On this depth gauge the hundredths scale turns with the bezel, so that the user can bring its zero under the long hand. The hand turns once a millimetre, and its tip sweeps a radius of 22 mm, 1.2 mm in front of the ring's rear face.

The ring lies in the bezel's 48 mm bore. A clear cover's skirt rests on its front, from radius 22.7 outward. The cover also has a lug to drive the ring: 2 mm wide, radius 23.0 to 23.9, reaching 0.5 mm back from the skirt. A spring washer, 44 to 47 mm across, pushes from behind with 4 N.

Under the ring, a fixed scale must stay visible out to radius 14, while two screw heads, 3.5 mm across at radius 16.8, should be hidden. Annual quantity 3,000.

A hundred divisions have to be readable at a glance and follow the bezel without slip. The ring is 0.6 mm aluminium sheet, engraved 0.3 mm deep, cut out and painted white with black marks.

The marks end at radius 22.5 mm, just inside the cover's skirt. There they stand 1.41 mm apart and are 0.15 mm wide. They are 1.9 mm long, every fifth one 2.9 mm, so the hand's tip at 22 mm lies over them. Figures and zero are still missing.

The outside diameter of 47.8 mm leaves 0.1 mm all round in the bezel. The bore is 29.6 mm: its edge at radius 14.8 mm leaves the inner scale open and still covers the screw heads, which begin at 15.05 mm.

A notch 2.2 mm wide, cut in from the rim to radius 22.8 mm, takes the lug with 0.1 mm of play on each side. The lug is shorter than the sheet is thick, so it doesn't reach the washer.

CAD program (CadQuery, mm):

```python
"""Scale ring."""

import cadquery as cq

DIAL_T = 0.6
SCALE_D = 47.8
SCALE_BORE = 29.6
TICK_W, TICK_DEPTH = 0.15, 0.3
OUTER_R, OUTER_TICKS, OUTER_TICK_L, FIFTH_TICK_L = 22.5, 100, 1.9, 2.9
KEY_W, KEY_R, KEY_PLAY = 2, 23, 0.2  # lug of the crystal in the scale ring

ring = cq.Workplane("XY").circle(SCALE_D / 2).circle(SCALE_BORE / 2).extrude(DIAL_T)

# notch for the crystal's lug
notch = (
    cq.Workplane("XY")
    .center(0, KEY_PLAY - KEY_R - 1)
    .rect(KEY_W + KEY_PLAY, 2)
    .extrude(DIAL_T)
)
ring = ring.cut(notch)

for length, count in (OUTER_TICK_L, OUTER_TICKS), (FIFTH_TICK_L, OUTER_TICKS // 5):
    ticks = (
        cq.Workplane("XY", origin=(0, 0, DIAL_T))
        .polarArray(OUTER_R - length / 2, 0, 360, count)
        .rect(length, TICK_W)
        .extrude(-TICK_DEPTH)
    )
    ring = ring.cut(ticks)

result = ring
```
